In a robot vacuum the dust bin must hold at least 180 ml, lift out upward and also be emptied by a dock that sucks through the inlet below; x and y run from the robot's centre and z from the floor, in mm. It stands on a tray at z 51.3 over an inlet at x −72 to −10, y −9 to 11, passes a shell opening at x −85.8 to 19.8, y −37.8 to 36.8, and ends at z 92 under a plug-in lid, whose rib hangs behind the filter's top down to z 85.3. A blower of 30 kPa draws through a ring seal, 26 inside and 35 outside, pressed on the wall at x 19, centred at y 0, z 70.8, behind a filter 11.4 thick and 68.2 wide that stands up to z 87.8; two 14 mm air valves, which open at 4 kPa, let air in during emptying, rubber flaps 1 thick must be bonded on, and yearly demand is 200,000.

Two air paths have to share one inlet. I split it inside the bin.

- **Vacuuming:** air rises through a chimney to z = 66.3 and lifts a flap on its top. When the blower stops, the flap shuts, and no dust falls back through the chimney. The air valves stay shut until the suction in the bin reaches 4 kPa; if the inlet is blocked, they open and cap it there.
- **Emptying:** the dock's suction shuts that flap and opens a second port in the floor, 15 × 16 mm. Air enters by two holes for the valves, low in the far wall at y = ±22.5, and sweeps the floor.

The floor port must hold the dust when the blower stops, and a plain flap would not. It hangs under the floor, bonded along one edge and free for 23 mm; at a modulus of 5 MPa its tip would sag 1 mm by its own weight and about 3 mm under a full bin. So a magnet holds it up. The port ends at x = −20 to leave room for this magnet, 6 × 2 mm, which is glued into a seat 0.3 mm deep in the floor at x = −16, y = 1. Of the flap's designer I ask a steel disc, 6 × 0.5 mm, glued to the flap's underside below the magnet, 19 mm from the bond. The dust and the flap weigh under 0.03 N, which takes less than 0.02 N at the disc to hold. 4 kPa on the port is 1 N, but it acts 7.5 mm from the bond and is worth only 0.4 N at the disc. The magnet's pull through 1.5 mm of floor and 1 mm of rubber must lie between the two; I estimate 0.1 N. Measure it on a sample, and change the disc's size if it is outside 0.04 to 0.25 N.

ABS takes adhesive well, which the flaps, valves and magnet need, so it is moulded in that, with 1.8 mm walls. The outside is 104 × 73 × 40.7 mm, which leaves 0.8 mm to the shell. Ahead of the filter about 0.2 litre remains.

Guides at both sides hold the filter, and a low rib behind it, with the lid's rib at the top, gives suction a frame to press it on. The blower's port is 22 mm, inside its seal. The body draws upward; side cores form the ports in the walls.

CAD program (CadQuery, mm):

```python
"""Dust bin."""

import cadquery as cq

DRAFT, DEEP = 1.0, 0.6  # degrees: usual, and on deep walls and holes
GLUED = 0.08
CRADLE_Z = 51.3
CHIMNEY, CHIMNEY_TOP, INTAKE, OUTLET = (-72, -46, -9, 11), 66.3, (-70, -44.5, -9.5, 11.5), (-35, -20, -7, 9)  # the bin's two ports over the inlet
FLAP_MAGNET = (-16, 1)  # it holds up the flap under the floor, by a steel disc on the flap
AIR_VALVES = [(s * 22.5, 62) for s in (-1, 1)]
BIN = (-85, 19, -37, 36)
BIN_TOP = 92
BLOWER_Y = 0
BLOWER_Z = 70.8
FILTER_X, FILTER_TOP = (1.2, 12.7), 87.8


def grown(box, by):
    return (box[0] - by, box[1] + by, box[2] - by, box[3] + by)


def prism(box, start, end, r=0, draft=DEEP):
    """The outline lies at start, and draws in by the draft toward end."""
    x0, x1, y0, y1 = box
    outline = cq.Sketch().rect(x1 - x0, y1 - y0)
    if r:
        outline = outline.vertices().fillet(r).reset()
    plane = cq.Plane(
        origin=((x0 + x1) / 2, (y0 + y1) / 2, start),
        xDir=(1, 0, 0),
        normal=(0, 0, 1 if end > start else -1),
    )
    return cq.Workplane(plane).placeSketch(outline).extrude(abs(end - start), taper=draft)


part = prism(BIN, BIN_TOP, CRADLE_Z, 5)
part = part.cut(prism(grown(BIN, -1.8), BIN_TOP, CRADLE_Z + 1.8, 3.2))

# The robot's suction lifts the flap on the chimney. The dock's suction shuts it, opens the flap under the floor, and draws air along the floor from the two valves
part = part.union(prism(grown(CHIMNEY, 3.8), CRADLE_Z + 1, CHIMNEY_TOP, 5.8))
part = part.cut(prism(grown(CHIMNEY, 2.2), CRADLE_Z, CHIMNEY_TOP - 1.6, 4.2))
part = part.cut(prism(INTAKE, CHIMNEY_TOP - 1.6, CHIMNEY_TOP, 3.5, DRAFT))
part = part.cut(prism(OUTLET, CRADLE_Z + 1.8, CRADLE_Z, 3, DRAFT))
part = part.cut(
    cq.Workplane("XY", origin=(*FLAP_MAGNET, CRADLE_Z + 1.5)).circle((6 + GLUED) / 2).extrude(0.3)
)  # the magnet's seat
part = part.cut(
    cq.Workplane("YZ", origin=(BIN[0] - 1, 0, 0)).pushPoints(AIR_VALVES).circle((14 + GLUED) / 2).extrude(5)
)

# The filter's guides, and the frame that the suction draws it onto
front, back = FILTER_X
for x in (front - 2.1, back):
    for y in (BIN[2] + 0.8, BIN[3] - 5.8):
        part = part.union(prism((x, x + 2.1, y, y + 5), CRADLE_Z + 1, FILTER_TOP))
part = part.union(prism((back + 0.1, back + 1.9, BIN[2] + 3, BIN[3] - 3), CRADLE_Z + 1, CRADLE_Z + 5))
part = part.cut(
    cq.Workplane("YZ", origin=(BIN[1] - 4, BLOWER_Y, BLOWER_Z)).circle(22 / 2).extrude(5)
)

result = part
```
